- The soft body of a forearm rest for a child who is learning to walk.
- It is bonded to a flat board, 325 × 168 × 9, with 23 mm corners. On its top lie the flanges of four tee nuts, 19 across and 1.3 high, 100 ahead of and behind the middle and 40 to either side. A 1 mm wipe-clean cover is stretched over both and glued to them, so that it follows the hollow at the foot of the slope.
- Datum: the board's middle and underside.
- The wrist should lie about 15 mm higher than the elbow, with a gentle change between them.
- At least 25 mm of soft depth under the elbow.
- A hand grip stands ahead; its near side is 178 mm from the datum.
- Load: a leaning child, up to 250 N on one rest.
- No hard edge under the arm. The same piece serves left and right.
- 600 a year.

The change of height is what picks the process. Cut sheet would give a flat block that still had to be carved. Polyurethane foam cured in a closed mould comes out with the slope and rounded edges in place, and one simple mould serves 600 pieces a year.

The foam matches the board's 325 × 168 outline, so the cover runs straight down over both. It ends 162.5 mm ahead of the middle, well short of the grip.

Its top is 37 mm above the datum at the elbow and 53 at the wrist. Less the board, that is 28 and 44 mm of foam. Over the tee nuts' flanges 26.7 is left at the elbow end, still more than the 25 asked. The slope's corners lie 60 behind the middle and 35 ahead. Blends of about 200 mm radius at both spread the 16 mm rise from 77 behind to 52 ahead, so the forearm meets no step.

The top edges are rounded by 14 mm. That spares the inside of the arm, and lets the cover bend over the edges without a crease. At the four upright corners a flat sheet would still have 50 to 75 mm of cloth too much at its lower edge, so the cover must be cut and sewn to shape there. The shape is symmetrical about its length, so it fits either arm.

The model, in CadQuery:

```python
"""Arm foam."""

from math import atan2, tan
import cadquery as cq

ARM_PAD = (327, 170, 38)
ARM_PAD_WRIST = 54
ARM_PAD_RAMP = (-60, 35)
ARM_PAD_BLEND = 200
BOARD_T, VINYL, PAD_CORNER, PAD_EDGE = 9, 1, 24, 15

size = ARM_PAD
inset = VINYL
floor = BOARD_T
wrist = ARM_PAD_WRIST

length, width, high = size
end = length / 2 - inset
side = width / 2 - inset
slide = inset * tan(atan2(wrist - high, ARM_PAD_RAMP[1] - ARM_PAD_RAMP[0]) / 2)
ramp_foot = (ARM_PAD_RAMP[0] + slide, high - inset)
ramp_top = (ARM_PAD_RAMP[1] + slide, wrist - inset)

# side profile, with the ramp up to the wrist
body = (
    cq.Workplane("XZ", origin=(0, side, 0))
    .polyline([(-end, floor), (end, floor), (end, wrist - inset), ramp_top, ramp_foot, (-end, high - inset)])
    .close()
    .extrude(2 * side)
)

# blends at the foot and the top of the ramp
body = body.edges(cq.selectors.NearestToPointSelector((ramp_foot[0], 0, ramp_foot[1]))).fillet(ARM_PAD_BLEND + inset)
body = body.edges(cq.selectors.NearestToPointSelector((ramp_top[0], 0, ramp_top[1]))).fillet(ARM_PAD_BLEND - inset)

# upright corners, then the rim of the top
body = body.edges("|Z").fillet(PAD_CORNER - inset)
body = (
    body.edges()
    .filter(
        lambda e: e.BoundingBox().zmin > floor + 1
        and (abs(e.Center().y) > 1 or abs(e.Center().x) > length / 2 - PAD_CORNER)
    )
    .fillet(PAD_EDGE - inset)
)

result = body
```
